- A valve body ends in a narrow neck, whose long walls are 2 mm thick. One bar along each long side gives the bonnet something to be screwed to.
- Datum: bonnet underside z = 0, neck centre x = y = 0, y along the neck.
- Neck: flat side face at x = 7.5, 60 mm long, top at z = -0.35. It must hardly bend.
- Bonnet: 41 mm wide, with a flat seat for the bar from x = 18 to 20.5.
- Gasket: 0.5 mm copper on the neck, pressed to 0.35 mm under the bonnet's edge.
- Screws: three M5 from below at x = 13, y = -24, 0 and 24; heads seat at z = -7.5. They pull 8 kN each, and about half the total should reach the gasket through the neck.
- Dowels: 3 mm, at x = 14.5 and -14.5, both at y = 7.5. One shape, turned by 180°, serves both sides.
- Bake-out at 250 °C; 1,000 a year.

Three screws pull 24 kN at 5.5 mm from the neck's face. Carried by the neck alone, that would bend its 2 mm walls. So the bar is a short bridge, with the neck at one edge and a heel at the other.

- **Heel:** 2.5 mm wide and 0.35 mm high, the height of the pressed gasket. It meets the bonnet when the bite is complete, and takes about half the load.
- **Section:** 13 mm wide, 60 mm long and 7.5 mm thick, milled from 316LN for its strength when hot. I estimate 130 MPa in bending against a hot yield of 155 MPa, so screw torque must be checked after a bake.
- **Welds:** they lie in vees, 3 mm deep above and 1.5 mm below. (3 + 1.5) × 60 = 270 mm² carries 12 kN at 44 MPa. The ends are bevelled too, so the weld runs all round.
- **Holes:** three of 5.5 mm for the screws, and two for a dowel, so that the same bar fits either side.

The part in CadQuery (millimetres):

```python
"""Flange bar. Its heel bears on the bonnet, so that the screws load the gasket and hardly bend the neck.

Here z = 0 is the bar's underside; the bonnet's underside, the brief's datum, is at z = 7.5.
"""

from math import radians, tan
import cadquery as cq

NECK_T = 15
CLEARANCE = {2: 2.4, 3: 3.4, 4: 4.5, 5: 5.5}
BAR_L = 60
BAR_T = 7.5
BAR_CORNER = 4
HEEL_W = 2.5
END_VEE, TOP_VEE, LOW_VEE, VEE_ANGLE = 1.2, 3, 1.5, 30  # 270 mm2 of weld carry 12 kN a bar
BONNET_W = 41
BOLT_X, BOLT_YS = 13, (-24, 0, 24)
GASKET_T = 0.5
BITE = 0.15  # 160 N/mm sink the bonnet's edge into the gasket until it bears 0.5 wide, at 320 MPa
HEEL_H = GASKET_T - BITE
DOWEL_D = 3
DOWEL_X = 14.5
DOWEL_Y = 7.5

bar = (
    cq.Workplane("XY", origin=(NECK_T / 2, 0, 0))
    .box((BONNET_W - NECK_T) / 2, BAR_L, BAR_T, centered=(False, True, False))
    .edges("|Z and >X")
    .chamfer(BAR_CORNER)
    .edges("|Z and <X")
    .chamfer(END_VEE)
)

bar = bar.cut(
    cq.Workplane("XY", origin=(0, 0, BAR_T - HEEL_H))
    .box(BONNET_W - 2 * HEEL_W, BAR_L, HEEL_H, centered=(True, True, False))
)

# the welds lie in these vees, and are ground flush
for z, depth in ((0, LOW_VEE), (BAR_T - HEEL_H, TOP_VEE)):
    width = depth * tan(radians(VEE_ANGLE))
    bar = bar.cut(
        cq.Workplane("XZ", origin=(NECK_T / 2, 0, z))
        .polyline([(0, -depth), (width, 0), (0, depth)])
        .close()
        .extrude(BAR_L / 2, both=True)
    )

result = (
    bar.copyWorkplane(cq.Workplane("XY", origin=(0, 0, BAR_T)))
    .pushPoints([(BOLT_X, y) for y in BOLT_YS])
    .hole(CLEARANCE[5])
    .pushPoints([(DOWEL_X, DOWEL_Y), (DOWEL_X, -DOWEL_Y)])  # one for each side of the neck
    .hole(DOWEL_D)
)
```
